This part turns on the base of a desktop robot arm and carries the shoulder drive. Heights are from the bench: the base drive's two 19.2 mm discs, with four M3 threads on a 14 mm circle, have their outer faces at 14.0 and 50.8 mm, the lower one with a 5.7 mm screw head 1.65 mm proud at its centre, the base's feet reach 9.4 mm, and a housing 37 mm wide runs backward between the discs, past which the part swings 90° each way; 23.5 mm behind the base axis the housing steps up to 55.5 mm, and from there it slopes up to 59 mm at its back, 45.6 mm behind the axis. The shoulder axis lies across, 95 mm up and 2 mm ahead of the base axis, and its drive, 24.7 mm by 32 mm across, and 35 mm over a raised middle 14 mm wide, hangs 35 mm below it with M2 holes 10.25 mm before and behind the axis, at 66 mm up on the right and 62.25 on the left; the upper arm sweeps 17.5 mm from the axis between its cheeks and down to 78 mm outside the drive, loads the part with 2.3 N m, and 300 are needed yearly.

Held on one disc, the part would bend the base drive's shaft. I make it a C that takes both discs, so 2.3 N m becomes 63 N at each over 36.8 mm.

The C's back is a wall in front of the axis. It begins 19 mm out, which leaves 0.5 mm beside the 37 mm housing at 90°. It is 8 mm thick, with three grooves 3 mm deep. Counted only to the grooves' floor, 5 x 39 mm, it has about 14 MPa under that load.

The lower arm is 3.6 mm thick and runs 1 mm above the feet. The C's top limb is also the floor under the shoulder drive, and its four screws go in through that drive's empty pocket.

The pocket's side walls rise to 76 mm, just under the upper arm's sweep, so all four drive screws lie in closed holes. Ribs stiffen the thin front wall. It is printed in PLA on its lower arm, with supports.

CAD program (build123d, mm):

```python
"""Turret."""

import math
from build123d import *

SIDES = (1, -1)
ADD, CUT, KEEP = Mode.ADD, Mode.SUBTRACT, Mode.INTERSECT
FAR = 120  # a cut that runs right through
BASE_SERVO_Z = 32.4
SHOULDER_X, SHOULDER_Z = 2, 95
SERVO_HEAD, SERVO_TAIL, SERVO_W = 10.2, 35, 24.7
SERVO_FACE, SERVO_STEP, SERVO_RIB = 16, 14.5, 17.5  # half heights: screw faces, output end, raised middle
SERVO_RIB_W = 14
SERVO_RIB_X = (11, 34)
SERVO_HOLE_Y = 10.25
SERVO_HOLE_DRIVE = 29
SERVO_HOLE_BACK = 32.75
DISC_Z = 18.4
DISC_CIRCLE = 14
M3_CLEAR = 3.2
M3_BORE = 6.2
M2_CLEAR = 2.4
M2_BORE = 4.4
SERVO_SEAT = 18  # where the servo screws' heads bear
DEEP_SEAT = 24  # where the M3 x 8 screws bear, from the servo's middle
FIT, ROOM, LEAD_IN = 0.2, 0.2, 0.6  # a side in the servo pockets; round what mustn't touch; at mouths
POCKET_Y = SERVO_W / 2 + FIT
POCKET_Z = SERVO_FACE + FIT
CRUSH_FOOT, CRUSH_Z = 1, 12  # pointed crush ribs on a pocket's sides, one FIT high, that take up the printer's scatter
LAND_FOOT, LAND_TOP = 2, 1.2  # flat lands, one FIT high, that the servo screws clamp
LINK_Y = 22
GROOVE_DEPTH = 1.8  # for the disc's centre screw
TURRET_FLOOR, TURRET_SIDE_TOP, TURRET_IN, TURRET_HUB_R, TURRET_ARM_Y = BASE_SERVO_Z - LINK_Y, 76, 19, 11.5, 13
TURRET_PLAN = [(27, 17), (21, LINK_Y), (-11.5, LINK_Y), (-13.5, SERVO_FACE + 2)]
TURRET_SIDE = [(27, TURRET_FLOOR), (27, 59.5), (21, 67), (13, TURRET_SIDE_TOP), (-8, TURRET_SIDE_TOP), (-13.5, 70), (-13.5, 60),
               (-10, 58.5), (4.5, 55.5), (TURRET_IN, 54), (TURRET_IN, TURRET_FLOOR)]
TURRET_BLEND = [(11, 12), (TURRET_IN, 21)]  # from the lower arm into the front wall
TURRET_WALL_X, TURRET_WALL_TOP, TURRET_BACK_TOP, TURRET_DECK = (-13.5, 16.7), 88, 77.5, 62
TURRET_RIB, TURRET_RIBS_Y, TURRET_RIB_T = [(16, 64), (23, 64), (TURRET_WALL_X[1], 86), (16, 86)], (4.5, 14.8), 2.4
GROOVE_W, GROOVE_PITCH, GROOVE_X, GROOVE_TOP = 3, 10.2, 24, 64.5


def both_sides(half):
    """An outline that is symmetric about its first axis."""
    return [*half, *((u, -v) for u, v in reversed(half))]


def prism(plane, outline, start, end, mode=ADD):
    with BuildSketch(plane.offset(min(start, end))) as sketch:
        Polygon(*outline, align=None)
    extrude(sketch.sketch, amount=abs(end - start), dir=plane.z_dir, mode=mode)


def side(outline, y0, y1, mode=ADD):
    """An outline in x and z, extruded from y0 to y1."""
    prism(Plane.XZ, outline, -y0, -y1, mode)


def plan(outline, z0, z1, mode=ADD):
    """An outline in x and y, extruded from z0 to z1."""
    prism(Plane.XY, outline, z0, z1, mode)


def block(x0, x1, y0, y1, z0, z1, mode=ADD, on=Plane.XY):
    prism(on, [(x0, y0), (x1, y0), (x1, y1), (x0, y1)], z0, z1, mode)


def rounds(plane, spots, d, start, end, mode=CUT):
    """Holes or bosses of one diameter."""
    with BuildSketch(plane.offset(min(start, end))) as sketch:
        with Locations(*spots):
            Circle(d / 2)
    extrude(sketch.sketch, amount=abs(end - start), dir=plane.z_dir, mode=mode)


def face(plane, outline):
    return plane * Face(Wire.make_polygon([(u, v, 0) for u, v in outline]))


def polar(radius, degrees):
    return radius * math.cos(math.radians(degrees)), radius * math.sin(math.radians(degrees))


CENTRE = [(0, 0)]
DISC_HOLES = [polar(DISC_CIRCLE / 2, a) for a in (0, 90, 270, 180)]
FORK_HOLES = DISC_HOLES[:3]
SERVO_2 = Plane((SHOULDER_X, 0, SHOULDER_Z), x_dir=(0, 0, -1), z_dir=(0, -1, 0))


def athwart(servo):
    """The plane across a servo and along its output, with its normal toward the tail."""
    return Plane(servo.origin, x_dir=servo.y_dir, z_dir=servo.x_dir)


def servo_spots(x):
    return [(x, s * SERVO_HOLE_Y) for s in SIDES]


def servo_screw_holes(servo, way, x, seat=SERVO_SEAT, out=40):
    rounds(servo, servo_spots(x), M2_CLEAR, way * SERVO_STEP, way * seat)
    rounds(servo, servo_spots(x), M2_BORE, way * seat, way * out)


def servo_pocket(servo, x0, x1):
    """A 25.1 x 32.4 pocket for the 24.7 x 32 case: four crush ribs centre its sides, and four lands lie under the screws in its faces.
    A channel takes the raised middle of each face."""
    rib = [(-CRUSH_FOOT / 2, 0), (0, FIT), (CRUSH_FOOT / 2, 0)]
    land = [(-LAND_FOOT / 2, 0), (-LAND_TOP / 2, FIT), (LAND_TOP / 2, FIT), (LAND_FOOT / 2, 0)]
    quarter = [*((POCKET_Y - h, CRUSH_Z + u) for u, h in rib), (POCKET_Y, POCKET_Z), *((SERVO_HOLE_Y - u, POCKET_Z - h) for u, h in land)]
    prism(athwart(servo), both_sides([*quarter, *((-y, z) for y, z in reversed(quarter))]), x0, x1, CUT)
    block(max(x0, SERVO_RIB_X[0] - ROOM) if x1 > SERVO_TAIL else x0, x1, -SERVO_RIB_W / 2 - ROOM, SERVO_RIB_W / 2 + ROOM, -SERVO_RIB - ROOM, SERVO_RIB + ROOM, CUT, servo)


def pocket_mouth(servo, x, way, sides=1):
    """A lead-in round the pocket and onto its ribs, where it opens at x; with sides = 0, on the two faces only."""
    mouth = [face(athwart(servo).offset(x + way * step), both_sides([(s * (POCKET_Y + sides * step), POCKET_Z + step) for s in SIDES])) for step in (-2 * FIT, LEAD_IN)]
    loft(mouth, ruled=True, mode=CUT)


def tail_socket(servo, mouth, faces=None):
    """Takes a servo tail first, up to a stop, with two screws in each face; the walls on those may begin further in."""
    servo_pocket(servo, -SERVO_HEAD - 2, SERVO_TAIL)
    pocket_mouth(servo, mouth + LEAD_IN, -1)
    if faces:
        pocket_mouth(servo, faces + LEAD_IN, -1, 0)
    servo_screw_holes(servo, 1, SERVO_HOLE_DRIVE)
    servo_screw_holes(servo, -1, SERVO_HOLE_BACK)


lower, upper = BASE_SERVO_Z - DISC_Z, BASE_SERVO_Z + DISC_Z
with BuildPart() as turret:
    plan(both_sides(TURRET_PLAN), 0, FAR)
    side(TURRET_SIDE, -FAR, FAR, KEEP)
    # walls in front of and behind the shoulder servo, and the ribs on the front one
    block(TURRET_WALL_X[0], 0, -SERVO_FACE, SERVO_FACE, TURRET_DECK, TURRET_BACK_TOP)
    block(0, TURRET_WALL_X[1], -SERVO_FACE, SERVO_FACE, TURRET_DECK, TURRET_WALL_TOP)
    for y in TURRET_RIBS_Y:
        for s in SIDES:
            side(TURRET_RIB, s * y - TURRET_RIB_T / 2, s * y + TURRET_RIB_T / 2)
    for k in (-1, 0, 1):
        block(GROOVE_X, FAR, k * GROOVE_PITCH - GROOVE_W / 2, k * GROOVE_PITCH + GROOVE_W / 2, 0, GROOVE_TOP, CUT)
    # the two arms on the base servo's discs
    plan(both_sides([(0, TURRET_HUB_R), *TURRET_BLEND]), TURRET_FLOOR, lower)
    rounds(Plane.XY, CENTRE, 2 * TURRET_HUB_R, TURRET_FLOOR, lower, ADD)
    plan(both_sides([(0, TURRET_HUB_R), (TURRET_IN, TURRET_ARM_Y)]), upper, SHOULDER_Z - SERVO_TAIL)
    rounds(Plane.XY, CENTRE, 2 * TURRET_HUB_R, upper, SHOULDER_Z - SERVO_TAIL, ADD)
    rounds(Plane.XY, FORK_HOLES, M3_CLEAR, 0, lower)
    rounds(Plane.XY, CENTRE, M3_BORE, lower - GROOVE_DEPTH, lower)
    block(-FAR, 0, -M3_BORE / 2, M3_BORE / 2, lower - GROOVE_DEPTH, lower, CUT)
    rounds(Plane.XY, DISC_HOLES, M3_CLEAR, upper, SHOULDER_Z)
    rounds(Plane.XY, DISC_HOLES, M3_BORE, BASE_SERVO_Z + DEEP_SEAT, SHOULDER_Z)
    tail_socket(SERVO_2, SHOULDER_Z - TURRET_WALL_TOP, SHOULDER_Z - TURRET_SIDE_TOP)

result = turret.part
```
